One robot hand carries two tools, a gripper and a suction block, on opposite sides of the tool flange. Please design what holds them; 200 a year.

The datum is the flange's axis and your part's underside, away from the robot. Above you is a 63 mm disc. Four M6 screws on a 50 mm circle, at 45° to the tools' line, pass through your part and it. A 6 mm dowel at 25 mm on that line stands 4 mm out of the disc.

Each tool's flat top faces up at you, tilted so that the tool points 25° downward and outward. It has two M4 threads, 24 mm apart across the line, 83 mm out from the axis and 17.5 below the datum. An air fitting, 11.5 mm over its corners, stands up from the tool 18 mm nearer the axis, measured along the tilted top. The tools' tops are up to 32 mm wide; the gripper widens to 50 mm at its jaws, from 16.5 mm beyond its threads. Each side carries up to 10 N at its tool's tip, 137 mm out from the axis.

Two tilted faces and one flat one make a single strip with two bends, so the bracket is laser cut and bent from 4 mm sheet. There is nothing to weld or align. 5052-H32 bends cold at the 6 mm inside radius.

The middle is 56 mm wide round the flange screws and tapers to 40 mm at the wings, which are wider than the tools' tops. The bends start 44 mm from the axis, clear of the 63 mm disc. Each wing is 48 mm long and tilts 25°.

A 13 mm hole in each wing lets the air fitting through. It is also the weakest section: 10 N x 80 mm along the wing, on 27 x 4 mm, gives about 11 MPa, so 4 mm is strong enough. The hole's edge is 15.5 mm from the bend, so bending doesn't distort it.

The dowel's hole is 6.3 mm, and the M6 and M4 screws have holes of 6.6 and 4.5 mm.

CAD program (build123d, mm):

```python
"""Tool bracket."""

import math
from build123d import *

CLEAR = {3: 3.4, 4: 4.5, 5: 5.5, 6: 6.6, 8: 9, 10: 10.5}
PIN_D = 6
PLATE_CORNER = 5
FLANGE_PCD = 50
BRACKET_T, BRACKET_FLAT, BRACKET_HALF, WING_HALF, WING_ANGLE, WING_L = 4, 44, 28, 20, 25, 48
WING_SCREWS, WING_PORT = (40, 24), 22  # along the wing and across it; the hole for the air fitting
BRACKET_R = 6
FITTING_HOLE = 13


def circle_of(pcd, n, start=0, at=(0, 0)):
    """n places, evenly spaced on a circle."""
    return [(at[0] + pcd / 2 * math.cos(a), at[1] + pcd / 2 * math.sin(a)) for a in (math.radians(start + 360 * k / n) for k in range(n))]


def polygon(points, radius=0):
    with BuildSketch() as sketch:
        with BuildLine():
            Polyline(*points, close=True)
        make_face()
        if radius:
            fillet(sketch.vertices(), radius)
    return sketch.sketch


def disc(radius, at=(0, 0)):
    with BuildSketch() as sketch:
        with Locations(at):
            Circle(radius)
    return sketch.sketch


def window(x0, x1, y0, y1, radius=6):
    return polygon([(x0, y0), (x1, y0), (x1, y1), (x0, y1)], radius)


def tool_screws():
    return circle_of(FLANGE_PCD, 4, 45)


WING = Pos(BRACKET_FLAT, 0, -BRACKET_R) * Rot(0, WING_ANGLE, 0) * Pos(0, 0, BRACKET_R)  # underside of a wing, where its bend ends
WING_HOLES = [(WING_SCREWS[0], way * WING_SCREWS[1] / 2) for way in (1, -1)]


def bracket_middle():
    """One end of the bracket's middle, from its widest to the bend."""
    return [(FLANGE_PCD / 2 - 3, -BRACKET_HALF), (BRACKET_FLAT - 5, -WING_HALF), (BRACKET_FLAT, -WING_HALF)]


def wing_holes():
    return [*[(at, CLEAR[4]) for at in WING_HOLES], ((WING_PORT, 0), FITTING_HOLE)]


def bracket_holes():
    return [*[(at, CLEAR[6]) for at in tool_screws()], ((FLANGE_PCD / 2, 0), PIN_D + 0.3)]


with BuildPart() as wing:
    with BuildSketch(Plane(WING)):
        add(window(0, WING_L, -WING_HALF, WING_HALF, 0))
        for at, d in wing_holes():
            add(disc(d / 2, at), mode=Mode.SUBTRACT)
    extrude(amount=BRACKET_T)
    fillet(wing.edges().filter_by(Axis((0, 0, 0), Plane(WING).z_dir)).group_by(Axis.X)[-1], PLATE_CORNER)
    revolve(Plane.YZ.offset(BRACKET_FLAT) * window(-WING_HALF, WING_HALF, 0, BRACKET_T, 0), Axis((BRACKET_FLAT, 0, -BRACKET_R), (0, 1, 0)), WING_ANGLE)
end = bracket_middle() + [(x, -y) for x, y in bracket_middle()[::-1]]
with BuildPart() as bracket:
    with BuildSketch():
        add(polygon(end + [(-x, -y) for x, y in end]))
        for at, d in bracket_holes():
            add(disc(d / 2, at), mode=Mode.SUBTRACT)
    extrude(amount=BRACKET_T)
    add([wing.part, Rot(0, 0, 180) * wing.part])

result = bracket.part
```
